- Joins a hydraulic cylinder's eye to a pair of steel lugs; the cylinder moves a reach truck's mast.
- Eye: 74 mm wide, bore 25.05 mm.
- Lugs: each 20 mm thick, bore 25 mm, 76 mm apart inside.
- Load: up to 47 kN across the pin, when the mast is blocked and the pump pushes at full pressure.
- The eye swings by less than a degree in use.
- The pin must stay in place under vibration, yet a fitter must be able to draw it from one side when the cylinder is changed.
- Low under the truck, so dust and some moisture.
- There is one such joint at each end of the cylinder: 600 pins a year.

A wide eye bends its pin more than it shears it. Each lug takes 23.5 kN. Its lever to the middle of the eye's half is 29.5 mm, so the pin sees about 690 Nm. At 24.95 mm in diameter that is about 450 MPa. Structural steel with 355 MPa of yield would bend for good, so the pin is turned from 42CrMo4, quenched and tempered. In bar up to 40 mm this yields at 750 MPa or more; soft-annealed, it could bend too.

One end has a head, 34 mm in diameter and 5 mm thick, that stops against a lug. The shank is 115.5 mm long, 0.5 mm less than the 116 mm over both lugs. A washer plate screwed to the far end therefore bears on the lug, not on the pin's end.

For this screw the end has an M12 thread, 26 mm deep; at its bottom the bending moment is little over half of the highest. Nothing on the pin keeps the screw from working loose under vibration, and without it the pin could wander out and free the mast. The screw is therefore set in medium-strength thread locker, which hand tools still undo; blackening leaves oil in the thread, so this is cleaned out first. With the plate off, the pin comes out on the head's side. Both ends have a 0.8 mm lead-in, and the surface is blackened.

The model, in CadQuery:

```python
"""Ram pin, of 42CrMo4, quenched and tempered."""

import cadquery as cq

RAM_EYE = 74
PLATE = 20

lead = 0.8
length = RAM_EYE + 2 + 2 * PLATE - 0.5

pin = (
    cq.Workplane("XY")
    .circle(34 / 2)
    .extrude(5)
    .faces("<Z")
    .edges()
    .chamfer(lead)
    .faces(">Z")
    .workplane(origin=(0, 0, 5))
    .circle(24.95 / 2)
    .extrude(length)
    .faces(">Z")
    .edges()
    .chamfer(lead)
    .faces(">Z")
    .workplane(origin=(0, 0, 5 + length))
    .hole(12, 26)  # M12; the screw is set in medium-strength thread locker
)

result = pin
```
